- Purpose: closes the end of a conveyor's side wall and shields the roller's end from fingers.
- Datum: the wall's end face, inner face and underside. The wall is 220 high and 25 thick; above 130 its outer face curves inward on a 250 radius.
- A roller holder sticks out of the wall by up to 43, round-nosed, 43.6 high, centred at height 80. It fills the thickness from the inner face to 22.1.
- Beside the inner face, 3 mm away, a roller rim turns. Its lowest point is at height 28.
- Fixing points on the wall: M5 threads in the inner face, 28 and 50 back from the end at height 17.5; a 4 mm pin hole in the end face, 10 from the inner face at height 165.
- Hot parts at up to 220 °C may brush it. People push on it by hand, about 200 N.
- No more than 110 beyond the wall's end.
- 200 a year.

Heat rules out common plastics. The shape is a solid wedge curved in two directions, so at 200 a year I sand-cast it in A356 and powder-coat it. Flanks have 1.2° of draft to leave the sand. Only the tongue's two broad faces are drawn without it: there the pattern gets the draft as extra stock, 1.3 mm over the tongue's length, and both faces are milled to size.

The cap carries the wall's outer face and curve on for 86 mm, rounded at the nose. Its inner face opens by 7° toward the nose, so a part that touches it is led inward. Exposed edges are rounded to 2 mm. So is the lower inner edge, along rib and tongue, because a hand that pushes the cap can curl round it. Along the rib the round is cast. Beyond it, where the rib runs out under the nose, about 4 mm of edge are left, which the pattern-maker blends by hand. Along the tongue the round is milled on after the broad faces, because milling those would cut a cast round away; it goes on round the tip and back along the top. There the rear screw's head, 9.5 mm wide if it is a button head, reaches 0.3 mm over the round, which has fallen by only 0.02 mm at that point, so the head still seats.

A tongue 8 thick and 60 long lies along the wall's inner face and takes both M5 screws. It is 25 high, which leaves 3 mm below the rim. A rib carries it on along the cap's lower edge, and the rib's top slopes up toward the inner face. At the joint, 3 mm from that face, it is 26 high and leaves only 2 mm below the rim, so a casting that stands proud there is dressed back. The pin high up keeps the cap from turning about the screws.

The holder's nose runs in a milled pocket, 44 high and 43 long. It is 22.3 deep. The wall left outside it is 2.7 mm at the joint and, because of the draft, 1.8 mm at the pocket's tip.

The part in build123d (millimetres):

```python
"""End cap A."""

import math
from functools import cache
from build123d import *

SIDE_T = 25
SIDE_H = 220
CROWN_V = 130
CROWN_R = 250
WALL = 2.7
AXIS_V = 80
CHANNEL_H = 44
DOWEL = (10, 165)
CAP_NOSE, CAP_R, CAP_HEEL_R, CAP_TAPER, CAP_EDGE_R, CAP_RIB_V = 86, 143, 58, 7, 2, 21
CAP_DRAFT = 1.2  # the caps leave the sand nose last
TONGUE_L, TONGUE_H, TONGUE_T, TONGUE_R = 60, 25, 8, 3
TONGUE_SCREWS = (28, 50)
TONGUE_SCREW_V = 17.5
TONGUE_HOLE = 6
DOWEL_D = 4
DOWEL_DEEP = 10
POCKET_L = 43
CUT = Mode.SUBTRACT


def facing(point, way, x_dir=None):
    """A place at point whose z axis runs along way."""
    return Plane(origin=point, z_dir=way, x_dir=x_dir).location


def area(x0, x1, y0, y1, radius=0):
    """A rectangle between two pairs of coordinates."""
    with BuildSketch() as sketch:
        with Locations(((x0 + x1) / 2, (y0 + y1) / 2)):
            if radius:
                RectangleRounded(x1 - x0, y1 - y0, radius)
            else:
                Rectangle(x1 - x0, y1 - y0)
    return sketch.sketch


CAP_LEAN = math.tan(math.radians(CAP_DRAFT))


def end_cap_outline():
    centre_v = SIDE_H - math.sqrt(CAP_R**2 - (CAP_R - CAP_NOSE) ** 2)
    rise = CAP_LEAN * CAP_HEEL_R
    heel = CAP_NOSE - CAP_R + math.sqrt(CAP_R**2 - (centre_v - rise) ** 2)
    with BuildSketch() as outline:
        with BuildLine():
            Polyline((0, SIDE_H), (0, 0), (heel, rise))
            RadiusArc((0, SIDE_H), (heel, rise), CAP_R)
        make_face()
        fillet(outline.vertices().sort_by(Axis.X)[-1], CAP_HEEL_R)
    return Plane.YZ * outline.sketch


@cache
def end_cap_wedge():
    """What is cast ahead of the joint face: the side profile's face carried on round the roller, and a rib along the lower edge."""
    outline, nose = end_cap_outline(), CAP_NOSE + 1
    taper = nose * math.tan(math.radians(CAP_TAPER))
    with BuildSketch(Plane.XZ) as beyond:
        add(area(0, 2 * SIDE_T, -1, SIDE_H + 1))
        add(area(0, SIDE_T, -1, CROWN_V), mode=CUT)
        with Locations((SIDE_T - CROWN_R, CROWN_V)):
            Circle(CROWN_R, mode=CUT)
    with BuildPart() as rib:
        extrude(outline, amount=SIDE_T, both=True)
        with BuildSketch() as plan:
            Polygon((-TONGUE_T, 0), (taper + CAP_EDGE_R, 0), (taper + CAP_EDGE_R, nose), (taper, nose), (-TONGUE_T, TONGUE_T), align=None)
            fillet(plan.vertices().group_by(Axis.X)[0].sort_by(Axis.Y)[-1], TONGUE_T)  # lets the lower edge's round run on past this corner
        extrude(amount=AXIS_V, mode=Mode.INTERSECT)
        fillet(rib.edges().group_by(Axis.X)[0].sort_by(Axis.Z)[0], CAP_EDGE_R)  # a hand curls round the lower edge; where the rib runs out, the pattern is blended by hand
        split(bisect_by=Plane((-TONGUE_T, 0, CAP_RIB_V), z_dir=(-1, (taper + TONGUE_T) / nose + CAP_LEAN, 1)), keep=Keep.BOTTOM)  # its top slopes at 45 degrees
    with BuildPart() as wedge:
        extrude(outline, amount=SIDE_T + 1, dir=(1, 0, 0))
        extrude(beyond.sketch, amount=nose, dir=(-CAP_LEAN, 1, 0), mode=CUT)  # outer face and crown
        with BuildSketch():
            Polygon((0, 0), (taper, nose), (0, nose), align=None)
        extrude(amount=SIDE_H, mode=CUT)  # the inner face leads parts in
        rim = [face for face in wedge.faces() if abs(face.normal_at().X) < 0.01 and face.center().Y > 1]
        fillet([edge for face in rim for edge in face.edges() if abs(edge.tangent_at(0.5).X) < 0.9], CAP_EDGE_R)
        add(rib.part)
    return wedge.part


def tongue_outline():
    with BuildSketch() as outline:
        Polygon((0, 0), (0, TONGUE_H), (-TONGUE_L, TONGUE_H - CAP_LEAN * TONGUE_L), (-TONGUE_L, CAP_LEAN * TONGUE_L), align=None)
        fillet(outline.vertices().group_by(Axis.X)[0], TONGUE_R)
    return Plane.YZ * outline.sketch


@cache
def end_cap_tongue():
    """Its inner face is rounded from the lower edge round the tip to the upper edge."""
    outline = tongue_outline()
    with BuildPart() as tongue:
        extrude(outline, amount=TONGUE_T, dir=(-1, 0, 0))
        fillet(tongue.edges().group_by(Axis.X)[0].sort_by(Axis.Z)[0], CAP_EDGE_R)  # runs on along the tangent edges
    return tongue.part


def nose_pocket():
    """Takes the holder's nose."""
    with BuildSketch() as pocket:
        with Locations((0, AXIS_V)):
            SlotOverall(2 * POCKET_L, CHANNEL_H)
    return Plane.YZ * pocket.sketch


@cache
def make_end_cap_a():
    """It lies against the profile's end at y = 0, and its tongue against the profile's inner face."""
    wedge, tongue, pocket = end_cap_wedge(), end_cap_tongue(), nose_pocket()
    with BuildPart() as cap:
        add(wedge)
        add(tongue)
        extrude(pocket, amount=SIDE_T - WALL, dir=(1, 0, 0), mode=CUT)
        with Locations(*[facing((0, -y, TONGUE_SCREW_V), (1, 0, 0)) for y in TONGUE_SCREWS]):
            Hole(TONGUE_HOLE / 2)
        with Locations(facing((DOWEL[0], 0, DOWEL[1]), (0, -1, 0))):
            Hole(DOWEL_D / 2, DOWEL_DEEP)
    return cap.part


result = make_end_cap_a()
```
